Four crimped terminals at 1.8 mm pitch sit in this insert of a sealed car connector, each with a body of 1.0 x 1.35 mm and a ridge 0.7 mm wide and 0.3 mm high along one top edge, with an opening for a catch; none may enter upside down. Measured back from the front face and up from the tab row, the header has an 11.1 x 6.5 mm bore, R2, and a stub on top that reaches 5.35 mm up and catches 11.8 mm back; a ring seal 3.3 mm long needs 1.15 mm of radial room in that bore; an outer shell with a 10.4 x 5.2 mm bore and side windows 18.7 to 20 mm back slips over the rear, and its ledges support a latch 4.4 mm up, 19.6 mm back. Three more parts go into the insert: a grommet round the wires, 2.6 mm long, its front 17.8 mm back and its axis 0.2 mm up; a secondary lock, which slides 2.7 mm in from the side and stands behind the terminals, 9.15 to 10.45 mm back; and a position assurance slide (CPA), whose arms, 4.1 mm across and 1.3 mm high, run 2.85 mm forward in the latch and whose pad takes the thumb. A thumb 26.5 mm back must free the stub with 30 N at most, from -40 to 125 °C, on 2,000,000 pieces a year.

Springs, cavities and seal seat in one piece call for injection moulding, in PA6 with 30% glass. Cavities 1.05 mm wide leave walls of 0.75 mm beside the terminals' bodies; a step in one upper corner refuses a turned terminal. A lance 4.7 mm long in each roof lifts 0.3 mm and drops into the terminal's opening.

The seal seat is 8.8 x 4.2 mm, R0.85, so the gap to the bore is 1.15 mm at flats and corners alike. It is 3.4 mm long, between a step and a flange.

The latch frame hangs on a leaf 4.2 mm long, 5.5 mm wide and about 0.8 mm thick. A push behind rocks the crossbar up. Freeing the stub takes 0.9 mm of lift, or 0.114 rad, which strains the leaf 0.8 x 0.114 / (2 x 4.2) = 1.1% and needs about 8 N at the thumb.

Ramped lugs, 0.35 mm high, snap into the shell's windows.

The part in FreeCAD (millimetres):

```python
"""Socket housing. Coded nose, seal seat, flange and tail, with the latch on top."""

import FreeCAD as App
import Part
from FreeCAD import Vector
from math import atan2, degrees, radians, sin, sqrt, tan

WAYS, PITCH = 4, 1.8
LOCK_TRAVEL, CPA_TRAVEL = 1.5 * PITCH, 2.85
WALL, DRAFT, PLAY, EDGE, FINE_EDGE = 0.8, 0.5, 0.1, 0.2, 0.15
FAR = 12  # clear of every piece
DETENT_W = 0.3  # the crest of a detent tooth; a detent is (height, closing ramp, opening ramp)
BACK = -22.6
ANVIL_X = (-22.4, -24.3)
RELEASE_X = (-10.1, -8.5)
NOSE, NOSE_W, NOSE_LEAD = (10.6, 5.9, 1.7), 8.4, (0.2, 0.4)
EAR_END, NEAR_EAR_Z, FAR_EAR_Z = -3.05, -0.3, 0  # over the ribs of the header's coding A
PAD_HIGH, PAD_W, PAD_FRONT, PAD_RAMP = 0.1, 0.9, -0.9, 0.5  # 8.6 x 6.1 in the header's 8.7 x 6.2 datums
PAD_Y, PAD_Z, SPINE_END = 3.1, -2.25, -6.6
DIAL_X, DIAL_R, DIAL_DEEP, DIAL_BAR, TICKS, TICK, INDEX = -5.55, 1.5, 0.15, 0.4, 12, (0.7, 0.25), (0.45, 0.25)
TAB_HOLE, FUNNEL, FUNNEL_DEEP, FRONT_WALL = 0.65, 1.3, 0.35, 0.85  # for 0.50 tabs; the wall sets the terminal back
PROBE_Y, PROBE_Z = (-3.4, 4.1), (0.75, 2.35)  # for the tester's 1.3 x 0.5 blades, which reach 1.6 in
PROBE_LEAD = (0.3, 0.15)  # thickens the roof behind its edge
FLUTE_Y, FLUTE_R, FLUTE_L = 0.1, 0.5, 1.8  # a flute in that roof for each blade, whose row lies off centre
CORING_Y, CORING_Z, CORING_DEEP, CORING_DRAFT = (0.25, 3.75), (-2.4, -1.4), 1.6, 10  # the draft thickens their walls
UNDER_X, UNDER_Y, UNDER_Z = (-7.7, -3.1), (0.4, 3.4), -1.4
CAVITY_W, CAVITY_Z = 1.05, (-0.55, 1.15)  # for the 0.50 terminal's box; polished pins, drafted in height
KEY_Y, KEY_Z = -0.25, 0.85  # a step beside the terminal's top ridge refuses a turned terminal
WIRE_WAY, WIRE_Z, WIRE_END, CAVITY_LEAD = 1.5, 0.2, -13, (0.6, 0.15)  # for the insulation crimp; the grommet lies on this axis
LANCE_X, LANCE_Y, LANCE_BACK, LANCE_LIP = (-2.1, -6.8), (-0.25, 0.5), (1.65, 1.85, 1.9), 0.4  # its back at lip, ramp and root; 0.2 of spare lift
LANCE_CATCH, LANCE_RAMP = 0.3, 1.5
STEP_X, SEAT, SEAT_X, FLANGE_END = -10.9, (8.8, 4.2, 0.85), (-11.8, -15.2), -16  # 1.15 inside the header's 11.1 x 6.5 R2 bore all round
TAIL, POCKET, POCKET_X, POCKET_LEAD = (10.2, 5, 1.5), (8, 3.1, 1), -17.8, (0.5, 0.2)
LUG_X, LUG_H, LUG_HIGH = (-19.9, -18.8), 1.6, 0.35  # the shield springs 0.27 over each; its windows have round corners against cracks
LATCH_X, LATCH_W, LATCH_Z = (-9.95, -23.1), 6.6, (4.45, 7.35)
FLOOR, KNEE_X, RAIL_TIP_Z = 5.25, -17.6, 6.1
RIM_X, STUB_TOP, STUB_SLOT = -16.75, 5.35, 2.3  # for the header's rim and its 1.9 x 1.2 stub
BAR_END, BAR_LEAD, BAR_TIP_Z = -11.7, 0.8, (STUB_TOP + 0.15, STUB_TOP + 0.3)
WEB_X, WEB_Z, WEB_W, WEB_T = (-17.5, -21.7), 2.95, 5.5, (0.75, 0.85)  # a leaf from its foot to its head
TIE_TOP = 3.75
TIE_R = 0.35
TRACK_W, TRACK_TOP, CATCH_X = 4.3, 6.7, -17.5
LIP_GAP, LIP_END = 3.2, -18  # the lips run on to the tail and keep the CPA from tilting
BRIDGE_X, BRIDGE_TOP, WING_Y, WING_Z = (-21.3, -20.1), 7.4, (0.65, 2.55), (7.8, 7.55)  # the CPA's stop; the thumb presses the CPA's pad
BUMPER_X, BUMPER_H = (-19.4, -18.8), 0.25
LEG_X = (-10.45, -9.15)
TOOTH_Z = 0.6
LEG_TIP_Y, LEG_TIP_Z = (-0.8, 5), 2.05  # runs under the roof; the 5.25 long release pin pushes it
FINGER_X = (-8.8, -7.75)
DETENT = (0.55, 32, 62)
DETENT_Y = 0.3
PIN_X = -9.45
PIN_Z = -1.95
PIN_R = 0.65
PIN_FLAT = -2.05
BARB = (0.5, 43, 57)
ROW = [(i - (WAYS - 1) / 2) * PITCH for i in range(WAYS)]
TAIL_END = BACK + WALL
ACROSS = (-FAR, FAR)
PIVOT_X = sum(WEB_X) / 2
ARM_Y = TRACK_W / 2 - PLAY


def both(width, middle=0):
    return middle - width / 2, middle + width / 2


def grown(size, by):
    """A pair or an oval, larger all round."""
    if len(size) == 2:
        return min(size) - by, max(size) + by
    return size[0] + 2 * by, size[1] + 2 * by, size[2] + by


def box(x, y, z):
    return Part.makeBox(*(abs(b - a) for a, b in (x, y, z)), Vector(min(x), min(y), min(z)))


def corners(u, v, *radius):
    return [(u[0], v[0], *radius), (u[1], v[0], *radius), (u[1], v[1], *radius), (u[0], v[1], *radius)]


def point(axis, at, u, v):
    """The point at that place along the axis, with u and v on the other two."""
    return {"X": Vector(at, u, v), "Y": Vector(u, at, v), "Z": Vector(u, v, at)}[axis]


def outline(axis, at, points):
    """A polygon across the axis; a point's third number is its radius."""
    stops = []
    for i, (u, v, *radius) in enumerate(points):
        corner = point(axis, at, u, v)
        if not radius:
            stops.append([corner])
            continue
        r = radius[0]
        back, ahead = ((point(axis, at, *points[j][:2]) - corner).normalize() for j in (i - 1, (i + 1) % len(points)))
        half = back.getAngle(ahead) / 2
        middle = corner + (back + ahead).normalize() * (r / sin(half) - r)
        stops.append([corner + back * (r / tan(half)), middle, corner + ahead * (r / tan(half))])
    edges = []
    for stop, following in zip(stops, stops[1:] + stops[:1]):
        if len(stop) == 3:
            edges.append(Part.Arc(*stop).toShape())
        edges.append(Part.LineSegment(stop[-1], following[0]).toShape())
    return Part.Wire(edges)


def dome(axis, at, u, v, radius, flat):
    """The part of a circle above a flat."""
    half = sqrt(radius**2 - (flat - v) ** 2)
    left, right = point(axis, at, u - half, flat), point(axis, at, u + half, flat)
    return Part.Wire([Part.LineSegment(left, right).toShape(), Part.Arc(right, point(axis, at, u, v + radius), left).toShape()])


def slab(axis, span, points):
    """An outline on the other two axes, extruded over span."""
    return Part.Face(outline(axis, min(span), points)).extrude(point(axis, max(span) - min(span), 0, 0))


def tapered(*outlines):
    """The straight-sided solid from one outline to another."""
    return Part.makeLoft(list(outlines), True, True)


def oval(size, x, y=0, z=0, draft=0):
    """A rounded rectangle extruded from x[0] to x[1], narrowing by the draft."""
    length = x[1] - x[0]
    slack = abs(length) * tan(radians(draft))
    start, end = (outline("X", at, corners(both(w, y), both(h, z), r)) for at, (w, h, r) in zip(x, (size, grown(size, -slack))))
    return tapered(start, end) if draft else Part.Face(start).extrude(Vector(length, 0, 0))


def mirrored(solid):
    return solid.mirror(Vector(0, 0, 0), Vector(0, 1, 0))


def pair(solid):
    """A feature and its twin on the other side."""
    return solid.fuse(mirrored(solid))


def funnel(size, x, lead, z=0):
    """The lead-in (long, deep) to an oval hole whose mouth is at x; long is negative if the hole runs rearward."""
    long, deep = lead
    return oval(grown(size, deep), (x, x + 1.2 * long), z=z, draft=degrees(atan2(deep, abs(long))))


def terminal_way(x, y, wire_end, lead):
    """A keyed way for the terminal's box, narrowing from x[0] to x[1], with a round way for its wire."""
    slack = (x[1] - x[0]) * tan(radians(DRAFT))
    sections = []
    for at, wider, higher in ((x[0], lead[1], slack + lead[1]), (x[0] + lead[0], 0, slack), (x[1], 0, 0)):
        (near, far), (low, high), key = both(CAVITY_W + 2 * wider, y), grown(CAVITY_Z, higher), (y + KEY_Y - wider, KEY_Z + higher)
        sections.append(outline("X", at, [(near, low, PLAY), (far, low, PLAY), (far, high), (key[0], high), key, (near, key[1])]))
    wire = Part.makeCylinder(WIRE_WAY / 2, wire_end - x[0], Vector(x[0], y, WIRE_Z), Vector(1, 0, 0))
    return tapered(*sections).fuse(wire)


def notches(detent, face, wall, at, travel):
    """The wall beside a detent tooth: the open notch ends square and stops it, the closed one is ramped both ways."""
    high, closing, opening = detent
    deep, closed, end = face + high + PLAY / 2, at + travel, at + DETENT_W + high / tan(radians(closing))
    return [(wall, at), (deep, at), (deep, at + DETENT_W), (wall, end),
            (wall, closed - (deep - wall) / tan(radians(opening))), (deep, closed), (deep, closed + DETENT_W), (wall, end + travel)]


def cavities():
    """The grommet's pocket and the four terminal cavities, whose roofs dip at the lances."""
    (tip, root), roof = LANCE_X, CAVITY_Z[1]
    ways = [terminal_way((POCKET_X, -FRONT_WALL), y, WIRE_END, CAVITY_LEAD) for y in ROW]
    return (
        ways[0].multiFuse(ways[1:])
        .cut(slab("Y", ACROSS, [(0, roof - LANCE_CATCH), (tip, roof - LANCE_CATCH), (tip - LANCE_RAMP, roof - PLAY / 2), (root - WALL, roof + PLAY), (0, FAR)]))
        .fuse(oval(POCKET, (TAIL_END, POCKET_X), z=WIRE_Z, draft=DRAFT))
        .fuse(funnel(POCKET, TAIL_END, POCKET_LEAD, WIRE_Z))
    )


def front_openings():
    """The probe window round the lances, the funnelled tab holes and two corings."""
    (tip, root), roof, lip, ceiling = LANCE_X, CAVITY_Z[1], LANCE_X[0] + LANCE_LIP, PROBE_Z[1] - PROBE_LEAD[1]
    lance = [(tip, 0), (tip, roof - PLAY), (lip, roof), *zip((lip, tip - LANCE_RAMP, root), LANCE_BACK), (root, 0)]
    room = oval((PROBE_Y[1] - PROBE_Y[0], PROBE_Z[1] - PROBE_Z[0], PLAY), (0, root), sum(PROBE_Y) / 2, sum(PROBE_Z) / 2, DRAFT)
    room = room.cut(slab("Y", ACROSS, [(0, PROBE_Z[1]), (-PROBE_LEAD[0], ceiling), (root, ceiling - PLAY / 2), (root, FAR)]))
    slack = FLUTE_L * tan(radians(DRAFT))
    for y in ROW:
        flute = [dome("X", x, y + FLUTE_Y, PROBE_Z[1] - FLUTE_R, FLUTE_R - by, ceiling - PLAY + by) for x, by in ((0, 0), (-FLUTE_L, slack))]
        mouth = [outline("X", x, corners(both(size, y), both(size))) for x, size in ((0, FUNNEL), (-FUNNEL_DEEP, TAB_HOLE))]
        room = (
            room.cut(slab("Y", [y + side for side in LANCE_Y], lance))
            .fuse(box((0, -FRONT_WALL), both(TAB_HOLE, y), both(TAB_HOLE)))
            .fuse(tapered(*mouth))
            .fuse(tapered(*flute))
        )
    slack = CORING_DEEP * tan(radians(CORING_DRAFT))
    coring = tapered(*(outline("X", x, corners(grown(CORING_Y, -by), grown(CORING_Z, -by))) for x, by in ((0, 0), (-CORING_DEEP, slack))))
    return room.fuse(pair(coring))


def lock_passages():
    """From the near side, a passage over the terminals with an open mouth for the finger's root, and a half-round one under them."""
    end = ROW[-1] + CAVITY_W / 2 + PLAY
    length = end + NOSE_W / 2
    play = ((end, PLAY), (end - length, PLAY + length * tan(radians(DRAFT))))
    leg = [outline("Y", y, corners(grown(LEG_X, by), grown((TOOTH_Z, LEG_TIP_Z), by), by - PLAY / 2)) for y, by in play]
    guide = [dome("Y", y, PIN_X, PIN_Z, PIN_R + by, PIN_FLAT - by) for y, by in play]
    return (
        tapered(*leg)
        .fuse(tapered(*guide))
        .fuse(box((LEG_X[0] - PLAY, FINGER_X[1] + PLAY / 2), (-NOSE_W / 2, LEG_TIP_Y[0] + 3 * EDGE), (KEY_Z, NOSE[1] / 2)))
    )


def release_hole():
    """Lets the release pin through to the leg from anywhere in the shield's window."""
    return box((LEG_X[0] - PLAY, RELEASE_X[1]), (LEG_TIP_Y[1] - LOCK_TRAVEL - PLAY, NOSE[0] / 2), (FAR_EAR_Z + WALL, LEG_TIP_Z + PLAY))


def detent_window():
    """The finger's slot with its two notches."""
    rear, wall = LEG_X[1], FINGER_X[1] + PLAY / 2
    side = notches(DETENT, FINGER_X[1], wall, DETENT_Y - LOCK_TRAVEL, LOCK_TRAVEL)
    far = side[-1][1] + EDGE
    return slab("Z", (KEY_Z, NOSE[1] / 2), [(rear, side[0][1]), *side, (wall, far), (rear, far)])


def latch_track():
    """The slot for the header's stub, a stepped notch through the leaf's head for hook and beak, and the CPA's track under lips and bridge."""
    rear, half = LATCH_X[1], STUB_SLOT / 2
    mouth = half + (BAR_END - rear) * tan(radians(DRAFT))
    track = slab("Z", (LATCH_Z[0], FLOOR), [(BAR_END, -half, EDGE), (BAR_END, half, EDGE), (rear, mouth), (rear, -mouth)])
    for x, z in ((BRIDGE_X[0], TIE_TOP + 1.5 * EDGE), (ANVIL_X[0] + PLAY, TIE_TOP)):
        track = track.fuse(slab("X", (x, rear), [(-half, FLOOR), (-half, z, TIE_R), (half, z, TIE_R), (half, FLOOR)]))
    return track.fuse(box((LIP_END, rear), both(TRACK_W), (FLOOR, TRACK_TOP)))


def latch():
    """Two rails on a floor, joined by the crossbar and the winged bridge. The leaf carries it from the rear."""
    (front, rear), (low, top), (foot, head), deck, flange = LATCH_X, LATCH_Z, WEB_X, TAIL[1] / 2, NOSE[1] / 2
    lead, (thin, thick) = front - BAR_LEAD, (WEB_Z + t for t in WEB_T)
    under, over = (WEB_Z - deck) / 2.1, (low - thick) / 2.1  # both slots end in full radii
    rail = [(front, RAIL_TIP_Z, EDGE), (KNEE_X, top), (rear, top, EDGE), (rear, low, EDGE), (lead, low), (front, BAR_TIP_Z[0])]
    leaf = [(FLANGE_END, deck), (FLANGE_END, flange), (RIM_X, flange, 1.5 * EDGE), (RIM_X, thin, 2 * EDGE), (head, thick, over), (head, low, over),
            (PIVOT_X, low), (PIVOT_X, FLOOR), (rear, FLOOR), (rear, WEB_Z, EDGE), (foot, WEB_Z, under), (foot, deck, under), (POCKET_X, deck), (POCKET_X, deck - EDGE)]
    wing = slab("X", BRIDGE_X, [(WING_Y[0], TRACK_TOP), (WING_Y[1], TRACK_TOP), (WING_Y[1], WING_Z[1]), (WING_Y[0], WING_Z[0])])
    wing = wing.makeFillet(FINE_EDGE, max(wing.Faces, key=lambda face: face.CenterOfMass.z).Edges)
    side = notches(BARB, ARM_Y, TRACK_W / 2, CATCH_X, CPA_TRAVEL)
    catches = [(x, y) for y, x in [(0, side[0][1]), *side, (0, side[-1][1])]]
    rails = slab("Y", both(LATCH_W), rail)
    crest = max(rails.Faces, key=lambda face: face.CenterOfMass.z)
    rails = rails.makeChamfer(EDGE, [edge for edge in crest.Edges if edge.BoundBox.YLength < EDGE])
    return (
        rails
        .cut(box((front, LIP_END), both(TRACK_W), (FLOOR, FAR)))
        .cut(box(LATCH_X, both(LIP_GAP), (FLOOR, FAR)))
        .cut(pair(slab("Z", ACROSS, [(front, TRACK_W / 2 + EDGE), (lead, LATCH_W / 2), (front, LATCH_W / 2)])))
        .cut(pair(slab("Z", (FLOOR, FAR), catches)))
        .fuse(slab("Y", both(WEB_W), leaf))
        .fuse(slab("Y", both(TRACK_W), [(lead, FLOOR), (lead, low), *((front, z) for z in BAR_TIP_Z)]))
        .fuse(pair(wing))
        .fuse(slab("Y", both(TRACK_W), [(BRIDGE_X[0], TRACK_TOP), (BRIDGE_X[1], TRACK_TOP), (BRIDGE_X[1], BRIDGE_TOP, EDGE), (BRIDGE_X[0], BRIDGE_TOP, EDGE)]))
        .fuse(pair(slab("Z", (FLOOR, FLOOR + BUMPER_H), [(BUMPER_X[0], LATCH_W / 2), (BUMPER_X[1], LATCH_W / 2 + PLAY), (BUMPER_X[1], LATCH_W / 2)])))
    )


def below(edge):
    """The profile of a cut along the nose up to that edge, with the nose's lead at its front."""
    deep, long = NOSE_LEAD
    return [(0, edge + deep), (-long, edge), (STEP_X, edge), (STEP_X, -FAR), (0, -FAR)]


def pad(face, end):
    """The profile of a centring pad on that face, ramped at its front."""
    out = PAD_HIGH if face > 0 else -PAD_HIGH
    return [(PAD_FRONT, face), (PAD_FRONT - PAD_RAMP, face + out), (end, face + out), (end, face)]


side, top, flank = NOSE_W / 2, NOSE[1] / 2, TAIL[0] / 2
lug = [(LUG_X[0], flank), (LUG_X[1] - EDGE, flank + LUG_HIGH), (LUG_X[1], flank + LUG_HIGH), (LUG_X[1], flank)]
deep, long = NOSE_LEAD
beside = slab("Z", ACROSS, below(-side))
tail = oval(TAIL, (FLANGE_END, TAIL_END))
tail = tail.makeChamfer(EDGE, min(tail.Faces, key=lambda face: face.CenterOfMass.x).Edges)
housing = (
    oval(NOSE, (-long, SEAT_X[0]))
    .fuse(oval(grown(NOSE, -deep), (0, -long), draft=-degrees(atan2(deep, long))))
    .cut(beside.common(slab("Y", ACROSS, below(NEAR_EAR_Z))))
    .cut(mirrored(beside).common(slab("Y", ACROSS, below(FAR_EAR_Z))))
    .cut(box((EAR_END, STEP_X), (-FAR, -side), ACROSS))
    .fuse(oval(SEAT, SEAT_X))
    .fuse(oval(NOSE, (SEAT_X[1], FLANGE_END)))
    .fuse(tail)
    .fuse(latch())
    .fuse(pair(slab("Z", both(LUG_H), lug)))
    .fuse(slab("Y", both(PAD_W), pad(top, SPINE_END)))
    .fuse(pair(slab("Z", both(PAD_W, PAD_Z), pad(side, EAR_END))))
)
for z in (top, -top):
    housing = housing.fuse(pair(slab("Y", both(PAD_W, PAD_Y), pad(z, EAR_END))))
for opening in (cavities(), front_openings(), detent_window(), latch_track(), lock_passages(), release_hole(), pair(box(UNDER_X, UNDER_Y, (-FAR, UNDER_Z)))):
    housing = housing.cut(opening)

# the date dial's face, ticks and index
centre, sunk = Vector(DIAL_X, -side, 0), (-side, -side + DIAL_DEEP)
dial = Part.makeCylinder(DIAL_R, DIAL_DEEP, centre, Vector(0, 1, 0))
dial = dial.cut(box(both(FAR, DIAL_X), sunk, both(DIAL_BAR)))
tick = box(both(TICK[0], DIAL_X + DIAL_R), sunk, both(TICK[1]))
for i in range(TICKS):
    dial = dial.cut(tick.rotated(centre, Vector(0, 1, 0), i * 360 / TICKS))
index = box((DIAL_X - DIAL_R - INDEX[0], DIAL_X - DIAL_R), sunk, both(INDEX[1]))
housing = housing.cut(dial).cut(index)

result = housing.removeSplitter()
Part.show(result)
```
